In a robot's wrist gearing, the play of a gear pair is set by shifting a shaft sideways. This part holds the shaft's inner bearing and makes the shift when it is turned.

Datum: the floor of a bore in the housing, 62 mm in diameter and 15 mm deep.

1. The bearing's outer ring, 52 x 15 mm, lies from 5 to 20 mm above that floor. The shaft's end and the inner ring, up to 34 mm in diameter, are level with the ring's lower face and turn.
2. Turning the part 45 degrees either way from its middle must shift the shaft about 0.1 mm each way.
3. A 7 mm hexagon bar reaches it through the hollow shaft, 1 mm off the part's centre, and turns it. In the middle position the shaft's axis lies 0.15 mm off the bore's, square to the line between the two gears' centres, and the bar lies off to the same side.
4. Radial load up to 16 kN at peak torque.
5. Runs in oil. 2,000 a year.

The shift comes from a bearing seat that lies off the centre of the outside. With 0.15 mm of throw, 45 degrees give 0.15 x sin 45 = 0.106 mm.

The part is a cup: 61.98 mm outside, to turn in its bore, with a 52.02 mm seat 15 mm deep. The wall is 4.8 mm at its thinnest beside the seat. The undercut and the mouth's chamfer leave 12 mm of the seat to carry: under 16 kN it sees 16,000 / (52 x 12) = 26 MPa, so plain C45 will do.

The 5 mm floor carries the outer ring only. A relief 44 mm across and 1 mm deep keeps it off the turning shaft end. An off-centre hexagon hole, 7.12 mm across flats, goes through the floor; the key fits one way only, so the throw's direction is always known.

It is turned and the hexagon broached. Outside and seat are then ground, the seat off centre, with an undercut for the wheel to run out.

The model, in build123d:

```python
"""Inner eccentric. z = 0 is the floor of the bearing's seat, 5 mm above the floor of the housing's bore; seat and key lie off centre toward +x."""

import math
from build123d import *

PLAY = 0.06
CLOSE = 0.02  # play on the diameter, of the part in its bore and of the bearing in its seat
HERE = Location()


def polar(radius, degrees, about=(0, 0)):
    return about[0] + radius * math.cos(math.radians(degrees)), about[1] + radius * math.sin(math.radians(degrees))


def oblong(x0, x1, y0, y1, radius=0):
    return [(x0, y0, radius), (x1, y0, radius), (x1, y1, radius), (x0, y1, radius)]


def hexagon(flats):
    return [polar(flats / math.sqrt(3), 60 * k) for k in range(6)]


def stretches(corners):
    """Lines and arcs (start, end, point on the arc, signed radius) round corners (x, y, size): a size over 0 rounds, one under 0 chamfers."""
    turns = []
    for before, corner, after in zip(corners[-1:] + corners, corners, corners[1:] + corners[:1]):
        at, size = complex(*corner[:2]), corner[2] if len(corner) > 2 else 0
        back, ahead = (way / abs(way) for way in (complex(*before[:2]) - at, complex(*after[:2]) - at))
        if size > 0:
            half = math.acos((ahead / back).real) / 2
            reach, middle = size / math.tan(half), at + (back + ahead) / abs(back + ahead) * size * (1 / math.sin(half) - 1)
            turns.append((at + back * reach, at + ahead * reach, middle, math.copysign(size, -(ahead / back).imag)))
        else:
            turns.append((at - back * size, at - ahead * size, None, 0))
    path = [part for turn, then in zip(turns, turns[1:] + turns[:1]) for part in (turn, (turn[1], then[0], None, 0))]
    return [(*[None if p is None else (p.real, p.imag) for p in part[:3]], part[3]) for part in path if abs(part[1] - part[0]) > 1e-6]


def edges_of(path):
    return [Edge.make_three_point_arc(a, middle, b) if radius else Edge.make_line(a, b) for a, b, middle, radius in path]


def figure(corners, place=HERE):
    """The sketch inside those corners."""
    with BuildSketch() as sketch:
        with BuildLine():
            add(edges_of(stretches(corners)))
        make_face()
    face = sketch.face()
    return place * (face if face.normal_at().Z > 0 else -face)


def spin(profile, place=HERE, mode=Mode.ADD):
    """Revolves a profile of (radius, height) about the z of a place."""
    revolve(figure(profile, place * Plane.XZ.location), place.z_axis, mode=mode)


def barrel(place, d, z0, z1, mode=Mode.ADD):
    spin(oblong(0, d / 2, z0, z1), place, mode)


LAY_BEARING = (25, 52, 15)
ECCENTRIC_D = 62
ECCENTRIC_FLOOR = 5
THROW = 0.15
KEY_FLATS = 7
KEY_OFF = 1
ECCENTRIC_BORE, TURNED_R, UNDERCUT = LAY_BEARING[1] + CLOSE, LAY_BEARING[1] / 2 - THROW - PLAY, (53, 2)
ECCENTRIC_R = (ECCENTRIC_D - CLOSE) / 2
RELIEF_R = 22
RELIEF_DEEP = 1
ECCENTRIC_CUP = [(ECCENTRIC_R, LAY_BEARING[2], -0.8), (TURNED_R, LAY_BEARING[2], -1), (TURNED_R, UNDERCUT[1]), (UNDERCUT[0] / 2, UNDERCUT[1]), (UNDERCUT[0] / 2, 0),
                 (RELIEF_R, 0), (RELIEF_R, -RELIEF_DEEP), (0, -RELIEF_DEEP)]
INNER_ECCENTRIC_PROFILE = [(0, -ECCENTRIC_FLOOR), (ECCENTRIC_R, -ECCENTRIC_FLOOR, -0.8), *ECCENTRIC_CUP]
KEY, KEY_HOLE = Pos(KEY_OFF, 0), KEY_FLATS + 2 * PLAY

with BuildPart() as part:
    spin(INNER_ECCENTRIC_PROFILE)
    barrel(Pos(THROW, 0), ECCENTRIC_BORE, 0, LAY_BEARING[2], Mode.SUBTRACT)
    extrude(figure(hexagon(KEY_HOLE), KEY), -ECCENTRIC_FLOOR, mode=Mode.SUBTRACT)

result = part.part
```
